- Holds a brushless motor at the end of a drone's arm.
- Datum: motor axis is z, up; the arm's axis is z = 0, running to −x.
- Arm: tube 13 mm outside, 11.4 mm bore, ending at x = −16.5. A 2 mm pin enters from below at x = −27. Three 1.5 mm leads leave the tube's underside through a 7 mm hole at x = −46 and must reach the winding from below.
- Motor: 25 mm round base standing on z = −9.5, with M3 threads at radius 8 (45 and 225 degrees) and 9.5 (135 and 315 degrees). The rotor is 27.4 mm across from z = −3.7 up.
- The lower bearing's 9 mm outer ring ends at z = −9.5 and needs backing; a 7 mm clip turns just below it.
- The propeller turns above z = 14.5.
- Loads: 10 N up, 0.15 N m about z. The winding needs cooling air.
- 2,400 a year, for dry outdoor use.

The pod is a cup with a spigot, moulded in glass-filled nylon and parted through the spigot's axis.

The spigot is 11.1 mm across and 21 mm long. It leaves 0.15 mm all round for adhesive and ends 5 mm short of the lead hole. Pockets from above and below core it to a 2.2 mm web, because a solid 11 mm bar would sink; 7 mm stays solid round the pin.

The cup's bore is 28.3 mm at the bottom and opens upward at 0.6 degrees, so the rotor has at least 0.45 mm all round. A step centres the motor base. The floor is 2 mm thick under the screw heads, which are sunk into the underside. Its 7.8 mm centre hole clears the turning clip and still backs the bearing's outer ring.

Four vents let the propeller's wash through the winding. The one towards the arm is open through the wall, and the leads come in there.

The part in CadQuery (millimetres):

```python
"""Pod. A barrel-shaped cup for the motor; its spigot points to -x and is bonded and pinned in the arm."""

import math
import cadquery as cq

MOTOR_CIRCLE = 650
MOTOR_R = MOTOR_CIRCLE / 2
M3_CLEAR = 3.2
ARM_D, ARM_WALL, ARM_ROOT, ARM_LENGTH = 13, 0.8, 43.5, 265
ARM_PIN_R = MOTOR_R - 27
ARM_PIN_HOLE = 2.1
POD_D, POD_TOP, POD_BOTTOM, POD_BAND, POD_FLOOR, POD_BORE = 32, 12.5, -13.2, -9.2, -9.5, 28.3
SPIGOT_D, SPIGOT_L = ARM_D - 2 * ARM_WALL - 0.3, 21
POD_SHOULDER = MOTOR_R - ARM_ROOT - ARM_LENGTH
SCREW_SEAT, VENT_W, VENT_R, POD_RELIEF = -11.5, 5.5, 10, 7.8
MOTOR_HOLES = [(r * math.cos(math.radians(a)), r * math.sin(math.radians(a)))
               for r, a in ((8, 45), (9.5, 135), (8, 225), (9.5, 315))]  # the standard 16 x 19 mm M3 motor face
BASE_D = 25


def tan(a):
    return math.tan(math.radians(a))


def round_body(profile):
    """A solid of revolution about z through (radius, z) points."""
    return cq.Workplane("XZ").polyline(profile).close().revolve(360, (0, 0), (0, 1))


def pod_room(top=POD_TOP + 1):
    """The motor's room in the pod, with the step that centres the motor base."""
    r, seat = POD_BORE / 2, BASE_D / 2 + 0.1
    return round_body([(0, POD_FLOOR), (seat, POD_FLOOR), (seat + 0.05, POD_FLOOR + 1.2), (r - 0.6, POD_FLOOR + 1.5), (r, POD_FLOOR + 2.5),
                       (r + (top - POD_FLOOR - 2.5) * tan(0.6), top), (0, top)])


def pod_pilot():
    """The drafted hole for the arm's pin."""
    return cq.Workplane(obj=cq.Solid.makeCone(ARM_PIN_HOLE / 2, ARM_PIN_HOLE / 2 + 0.12, ARM_D,
                                              cq.Vector(ARM_PIN_R - MOTOR_R, 0, -ARM_D / 2)))


r = POD_D / 2
part = (
    cq.Workplane("XZ")
    .moveTo(r - 0.8, POD_BAND)
    .lineTo(r - 1.1, POD_BAND - 0.3)
    .lineTo(r - 1.3, POD_BAND - 1.2)
    .radiusArc((r - 3, POD_BOTTOM), 5)
    .lineTo(0, POD_BOTTOM)
    .lineTo(0, POD_TOP)
    .lineTo(r - 0.8, POD_TOP)
    .radiusArc((r, 0), 140)
    .radiusArc((r - 0.8, POD_BAND), 70)
    .close()
    .revolve(360, (0, 0), (0, 1))
)
shoulder = cq.Workplane("YZ", origin=(-POD_SHOULDER, 0, 0))
part = (
    part
    .union(shoulder.circle(ARM_D / 2).extrude(4))
    .union(shoulder.circle(SPIGOT_D / 2).extrude(-SPIGOT_L))
    .faces("<X").edges().chamfer(0.6)
    .cut(pod_room())
)

# the spigot is cored out from both sides, down to a web
pockets = (
    cq.Sketch()
    .push([(-POD_SHOULDER - 3.7, 0), (-POD_SHOULDER - 16.5, 0)])
    .rect(5.8, 5.4)
    .reset()
    .vertices()
    .fillet(1)
)
core = cq.Workplane("XY", origin=(0, 0, 1.1)).placeSketch(pockets).extrude(5, taper=-2)
part = part.cut(core).cut(core.mirror("XY")).cut(pod_pilot())

holes = (
    cq.Workplane("XY", origin=(0, 0, POD_FLOOR))
    .circle(POD_RELIEF / 2)
    .polarArray(VENT_R - 0.6, 0, 360, 4)
    .circle(VENT_W / 2 - 0.2)
    .pushPoints(MOTOR_HOLES)
    .circle(M3_CLEAR / 2)
    .extrude(SCREW_SEAT - POD_FLOOR)
)
# the leads come in under the arm
leads = (
    cq.Workplane("XY")
    .box(POD_D / 2, VENT_W - 0.3, 5, centered=(False, True, False))
    .translate((-VENT_R + 0.6 - POD_D / 2, 0, POD_FLOOR - 5))
)
seats = (
    cq.Workplane("XY", origin=(0, 0, SCREW_SEAT))
    .circle(POD_RELIEF / 2 + 0.1)
    .polarArray(VENT_R - 0.6, 0, 360, 4)
    .circle(VENT_W / 2 - 0.1)
    .pushPoints(MOTOR_HOLES)
    .circle(3.05)
    .extrude(POD_BOTTOM - SCREW_SEAT)
)

result = part.cut(holes).cut(leads).cut(seats)
```
